A toy dustpan is split lengthwise, and this is the half behind the scoop. Heights are from the centre of the handle's round top, and the halves meet at y = 0. There the front half shows a 9.3 mm handle, a collar of 11.3 mm from z −56.4, and a pan from z −67.6 to −83 that widens from 29.2 to 35.2 mm. Its pins, 2 mm thick at the root and 2.4 mm long, stand at z −4 and −48.4 on the centre line and at x ±9, z −75.3. A toy robot's fist grips the handle in a 9.5 mm bore with a rubber pad, and a child pulls it out and pushes it in. Both halves together may weigh 20 g. The maker cannot weld.

Weight and an even wall both ask for a hollow tool, and a split one can be moulded hollow without a long core. This half is injection moulded in turquoise ABS and cemented to the other.

The handle has a 1.6 mm wall. The pan's rear is a box open to the seam, with side walls that thin from 2.3 mm at the top to 1.5 mm at the bottom, and its back slopes from 6.8 mm behind the seam at the top to about 9 mm at the bottom. The box's floor slopes with the back and leaves a wall of 1.6 mm. A flat floor at y 5.6 would let that wall grow from 1.5 mm at the top to 3.1 mm at the bottom, where it would be likely to sink. The two bosses on the floor are 7 mm long, to root in it all round, and their sockets are 6 mm deep. Sockets of 2.8 mm would leave each boss solid for the last 3.5 mm above the floor, and the wall could sink there too.

Four bosses of 4 mm carry sockets, at least 2.8 mm deep for the 2.4 mm pins, so the halves close on their seam and not on the pins. The sockets start at 2.1 mm and locate the halves while the cement sets. The top one is far from the others, and two mouldings may shrink differently over that length. It is therefore an oval, 2.4 mm along the handle and 2.1 mm across. The gate is on the underside.

CAD program (CadQuery, mm):

```python
"""Dustpan back."""

from math import radians, sin, tan
import cadquery as cq

WALL, THIN_WALL = 1.9, 1.6
DRAFT, RIB_DRAFT = 1, 0.6
HANDLE_D = 9.3
PAN_COLLAR_D, PAN_COLLAR_Z, PAN_TOP, PAN_BOTTOM = 11.3, -56.4, -67.6, -83
PAN_HALF_W, PAN_BACK = (14.6, 17.6), (6.8, 9.2)  # at the top and at the bottom
PAN_EDGE = 1.4
PAN_TOP_PIN_Z, PAN_TOP_SOCKET = -4, (2.4, 2.1)  # oval along the handle, for the halves' shrinkage
PAN_BOSS = (7, 6)  # on the box's sloping floor: length, and depth of the socket
BACK = cq.Plane(origin=(0, 0, 0), xDir=(-1, 0, 0), normal=(0, 1, 0))


def slope(angle):
    return tan(radians(angle))


def pair(x, other):
    return [(x, other), (-x, other)]


def round_boss(x, z, d, length, draft=RIB_DRAFT):
    """A boss, d across where it starts; it widens by the draft."""
    return cq.Solid.makeCone(d / 2, d / 2 + length * slope(draft), length, cq.Vector(x, 0, z), cq.Vector(0, 1, 0))


def stick(radius, bottom):
    """A handle with a round top."""
    middle = radius * sin(radians(45))
    return (
        cq.Workplane("XZ")
        .moveTo(0, bottom)
        .lineTo(radius, bottom)
        .lineTo(radius, 0)
        .threePointArc((middle, middle), (0, radius))
        .close()
        .revolve(360, (0, 0, 0), (0, 1, 0))
    )


def pan_section(half_widths, top, bottom):
    return [(half_widths[1], bottom), (half_widths[0], top), (-half_widths[0], top), (-half_widths[1], bottom)]


def dustpan_skin():
    """The scoop opens toward -y."""
    flanks = (
        cq.Workplane(BACK)
        .polyline(pan_section(PAN_HALF_W, PAN_TOP + 0.5, PAN_BOTTOM))
        .close()
        .extrude(40, taper=RIB_DRAFT)
    )
    pan = (
        cq.Workplane("YZ", origin=(-20, 0, 0))
        .polyline([
            (0, PAN_BOTTOM - 1),
            (PAN_BACK[1], PAN_BOTTOM - 1),
            (PAN_BACK[0], PAN_TOP - PAN_BACK[0] * slope(DRAFT)),
            (0, PAN_TOP),
        ])
        .close()
        .extrude(40)
        .intersect(flanks)
        .edges("not <Y")
        .fillet(PAN_EDGE)
    )
    collar = (
        cq.Workplane("XZ")
        .polyline([
            (0, PAN_TOP - 1),
            (PAN_COLLAR_D / 2, PAN_TOP - 1),
            (PAN_COLLAR_D / 2, PAN_COLLAR_Z - 0.4),
            (HANDLE_D / 2 - 0.2, PAN_COLLAR_Z + 0.1),
            (0, PAN_COLLAR_Z + 0.1),
        ])
        .close()
        .revolve(360, (0, 0, 0), (0, 1, 0))
    )
    return pan.union(stick(HANDLE_D / 2, PAN_TOP - 1)).union(collar)


def dustpan_room():
    """The handle and the box under it are hollow."""
    box = (
        cq.Workplane(BACK)
        .polyline(pan_section([half - WALL for half in PAN_HALF_W], PAN_TOP - WALL, PAN_BOTTOM + WALL))
        .close()
        .extrude(PAN_BACK[1] - THIN_WALL, taper=DRAFT)
    )
    # The box's floor slopes with the back, for an even wall
    floor = (
        cq.Workplane("YZ", origin=(-20, 0, 0))
        .polyline([
            (PAN_BACK[1] - THIN_WALL, PAN_BOTTOM - 1),
            (20, PAN_BOTTOM - 1),
            (20, PAN_TOP),
            (PAN_BACK[0] - THIN_WALL, PAN_TOP),
        ])
        .close()
        .extrude(40)
    )
    return box.cut(floor).union(stick(HANDLE_D / 2 - THIN_WALL, PAN_TOP - 4))


front = cq.Workplane("XZ").rect(400, 600).extrude(150)
half = dustpan_skin().cut(dustpan_room()).cut(front)

# Pins and sockets
pins = [
    (0, PAN_TOP_PIN_Z, 3.4),
    (0, PAN_COLLAR_Z + 8, 3.4),
    *((x, z, PAN_BOSS[0]) for x, z in pair(9, (PAN_TOP + PAN_BOTTOM) / 2)),
]
for x, z, length in pins:
    half = half.union(cq.Workplane(obj=round_boss(x, z, 4, length)))
    if z != PAN_TOP_PIN_Z:
        socket = cq.Solid.makeCone(1.05, 0.97, PAN_BOSS[1] if x else 2.8, cq.Vector(x, 0, z), cq.Vector(0, 1, 0))
        half = half.cut(cq.Workplane(obj=socket))

top_socket = (
    cq.Workplane(BACK)
    .center(0, PAN_TOP_PIN_Z)
    .slot2D(*PAN_TOP_SOCKET, angle=90)
    .extrude(2.8, taper=DRAFT)
)

result = half.cut(top_socket)
```
